- Seals a plastic lead cap against the side of a motor, to IP55.
- Datum: midway between the cap's two screws, x along the motor.
- Cap rim: x = -10.5 to 13, 14.4 mm wide, corners R2.3, wall 1.3 mm. At its front a rubber lead bush stands on the gasket.
- Stops on the cap, 4 mm across and 1.15 mm high, at y = 9.5 and -9.5, bear on the metal round the M2 screws.
- The wires come out of an opening 10.4 mm wide that runs from x = 1.5 to 6; a resin block as wide as the opening stands out of it. Behind it, an earth terminal and a 3 mm hole for two more wires take up the flat as far as x = 11.4, and up to 5.2 mm to either side of the middle. The gasket must leave all of these free.
- The motor's flat is two metal pieces that meet at x = 6; there may be a step of about 0.1 mm. The flat is 16 mm wide beyond that joint, and ends at y = -10.7 before it.
- 4,000 a year.

The joint at x = 6 decides the thickness. On stops of 1.15 mm, a sheet of 1.5 mm is squeezed by 0.35 mm, or 23%; a 0.1 mm step then still leaves 0.25 mm. A thinner sheet on the same stops would lose its squeeze first at that step.

The outline follows the cap's rim with 0.3 mm to spare all round, 24.1 x 15 mm, and stays on the 16 mm flat. The gasket's window, 10.7 x 10.8 mm, runs from x = 1 to 11.7 and 5.4 mm to either side of the middle, so the resin block, the earth terminal and the hole behind it, which end at 11.4 and 5.2 mm, stay free. It leaves webs of 2.1 mm at the sides and 1.6 mm at the rear, both wider than the cap's wall. In front the sheet is closed, so the lead bush has rubber under it.

Such a narrow frame slips easily during assembly. Two forks, 6.2 mm wide, reach round the cap's stops and locate it. They end at 10.5 mm, still on the flat. NBR sheet is laser-cut, with no die to pay for.

The part in FreeCAD (millimetres):

```python
"""Power cap gasket."""

import FreeCAD as App
import Part
from FreeCAD import Vector

NOTCH_W = 10.4  # width of the motor's opening for the wires
NOTCH_Z = 40
CAP_WALL = 1.3
CAP_CORNER_R = 2.3
POWER_GASKET_T = 1.5  # thick enough for the step where the motor's two metal pieces meet
POWER_GASKET_LIP = 0.3
POWER_GASKET_FORK = (6.2, 21)  # width, span; the forks find the cap's stops
POWER_CAP_Z = 38.5
POWER_CAP = (-10.5, 13, 14.4, 10)  # front, rear, width, height
POWER_EAR_Y = 9.5
CAP_STOP_D = 4


def rounded_plate(x_min, x_max, width, radius):
    plate = Part.makeBox(x_max - x_min, width, POWER_GASKET_T, Vector(x_min, -width / 2, 0))
    corners = [e for e in plate.Edges if e.BoundBox.ZLength > POWER_GASKET_T / 2]
    return plate.makeFillet(radius, corners)


front, rear, width, _ = POWER_CAP
start, lip = NOTCH_Z - POWER_CAP_Z - 0.5, POWER_GASKET_LIP
fork_width, fork_span = POWER_GASKET_FORK

gasket = rounded_plate(front - lip, rear + lip, width + 2 * lip, CAP_CORNER_R + lip)
gasket = gasket.fuse(rounded_plate(-fork_width / 2, fork_width / 2, fork_span, 0.5)).removeSplitter()
for y in (POWER_EAR_Y, -POWER_EAR_Y):
    gasket = gasket.cut(Part.makeCylinder(CAP_STOP_D / 2 + 0.1, POWER_GASKET_T, Vector(0, y, 0)))
gasket = gasket.cut(rounded_plate(start, rear - CAP_WALL, NOTCH_W + 0.4, 0.6))

result = gasket.removeSplitter()
Part.show(result)
```
